Fixtures of up to 50 kg ride in an open tray on top of a small automatic vehicle. Please design its floor with the front and rear walls. The two side walls are separate pieces 1.21 mm thick, with outer faces at x ±225, and join yours at the corners.

Datum: centre of the floor's underside; x across, y lengthwise.
- The rack below is 450 × 400 mm outside. Its outer rails are 20.6 mm wide, and two more run across at y ±62.
- M5 screws come up through it at x ±214.7, y ±120.
- The walls must stay flush with the rack, since an emergency stop below has to stand proud of them.

The smallest fixture foot is 200 × 200 mm. Hands rest on the edges all day. The vehicle leaves 138 mm of height. Our brake can't form return lips deeper than 6 mm. 200 a year.

Floor, front wall and rear wall come from one sheet of 1.21 mm DC01, laser cut and folded, so only the sides need welding.

The floor spans up to 107 mm between rails. Under 490 N on 200 × 200 mm a strip sees 0.01225 × 107²/8 = 17.5 N mm per mm, or 72 MPa, so thicker sheet would only add weight up high.

The walls are 60 mm high and flush with the rack. Each ends in a rim turned 13 mm inward, with a 6 mm lip folded down, so hands meet a rounded bend and not a cut edge. The lip is as deep as the brake allows. Lips are folded first, then rims, then walls. The rims' ends are mitred to meet those of the sides.

The floor stops at the side walls' inner faces. Four pressed-in M5 nuts take the screws from below, so all that stands in the tray is the nuts and the screws' tips, under 3 mm high and close to the side walls.

CAD program (FreeCAD, mm):

```python
"""Tray. The floor with its front and rear walls; the sides are welded on."""

import math

import FreeCAD as App
import Part
from FreeCAD import Vector

T_TRAY, R_TRAY = 1.21, 1.2
SEAM = 0.2  # between folded edges that meet
CLINCH = {3: (4.2, 6.3, 1.5), 4: (5.4, 7.9, 2), 5: (6.4, 8.7, 2)}  # hole, body diameter, body height
WIDTH, LENGTH = 450, 400
TUBE = 20.64  # 13/16 inch, the stock size nearest to 20
POST_X = (WIDTH - TUBE) / 2
RAIL_BOLT_Y = 120
TRAY_H, TRAY_RIM, TRAY_FOLD = 60, 13, R_TRAY + T_TRAY
TRAY_LIP = 6
SIDES = (1, -1)
CORNERS = [(sx, sy) for sy in (-1, 1) for sx in SIDES]
RACK_BOLTS = [(sx * POST_X, sy * RAIL_BOLT_Y) for sx, sy in CORNERS]


def u_edges(side, bottom, top, radius):
    """One face of a U section in the YZ plane, with its walls at y = -side and y = side."""
    mid = radius * (1 - math.sqrt(0.5))
    a, b = Vector(0, -side, top), Vector(0, -side, bottom + radius)
    c, d = Vector(0, -side + radius, bottom), Vector(0, side - radius, bottom)
    e, f = Vector(0, side, bottom + radius), Vector(0, side, top)
    return [
        Part.LineSegment(a, b).toShape(),
        Part.Arc(b, Vector(0, -side + mid, bottom + mid), c).toShape(),
        Part.LineSegment(c, d).toShape(),
        Part.Arc(d, Vector(0, side - mid, bottom + mid), e).toShape(),
        Part.LineSegment(e, f).toShape(),
    ]


def channel(width, height, thickness, radius):
    """Section of a U that stands on its back."""
    outside = width / 2
    inside = outside - thickness
    right = Part.LineSegment(Vector(0, outside, height), Vector(0, inside, height)).toShape()
    left = Part.LineSegment(Vector(0, -inside, height), Vector(0, -outside, height)).toShape()
    outer = u_edges(outside, 0, height, radius + thickness)
    inner = u_edges(inside, thickness, height, radius)
    return Part.Face(Part.Wire(outer + [right] + inner[::-1] + [left]))


def tray_rim(span):
    """The mitred rim and lip of one wall, whose outer face is y = 0."""
    outer, inner, land = span / 2 - TRAY_FOLD - SEAM, span / 2 - TRAY_RIM - SEAM, TRAY_RIM - TRAY_FOLD
    section = channel(TRAY_RIM, TRAY_LIP, T_TRAY, R_TRAY).rotated(Vector(0, 0, 0), Vector(1, 0, 0), 180)
    rim = section.translated(Vector(-outer, TRAY_RIM / 2, TRAY_H)).extrude(Vector(2 * outer, 0, 0))
    corner = [(outer, TRAY_FOLD), (outer, TRAY_RIM), (inner, TRAY_RIM), (inner, land), (inner + TRAY_FOLD, land)]
    for side in SIDES:
        points = [Vector(side * x, y, TRAY_H) for x, y in corner]
        mitre = Part.Face(Part.makePolygon(points + points[:1]))
        rim = rim.cut(mitre.extrude(Vector(0, 0, -TRAY_LIP)))
    return rim


half = WIDTH / 2 - T_TRAY
section = channel(LENGTH, TRAY_H - TRAY_FOLD, T_TRAY, R_TRAY)
tray = section.translated(Vector(-half, 0, 0)).extrude(Vector(2 * half, 0, 0))

front = tray_rim(WIDTH).translated(Vector(0, -LENGTH / 2, 0))
rear = front.rotated(Vector(0, 0, 0), Vector(0, 0, 1), 180)
tray = tray.multiFuse([front, rear]).removeSplitter()

for x, y in RACK_BOLTS:
    tray = tray.cut(Part.makeCylinder(CLINCH[5][0] / 2, 2 * T_TRAY, Vector(x, y, -T_TRAY / 2)))

result = tray
Part.show(result)
```
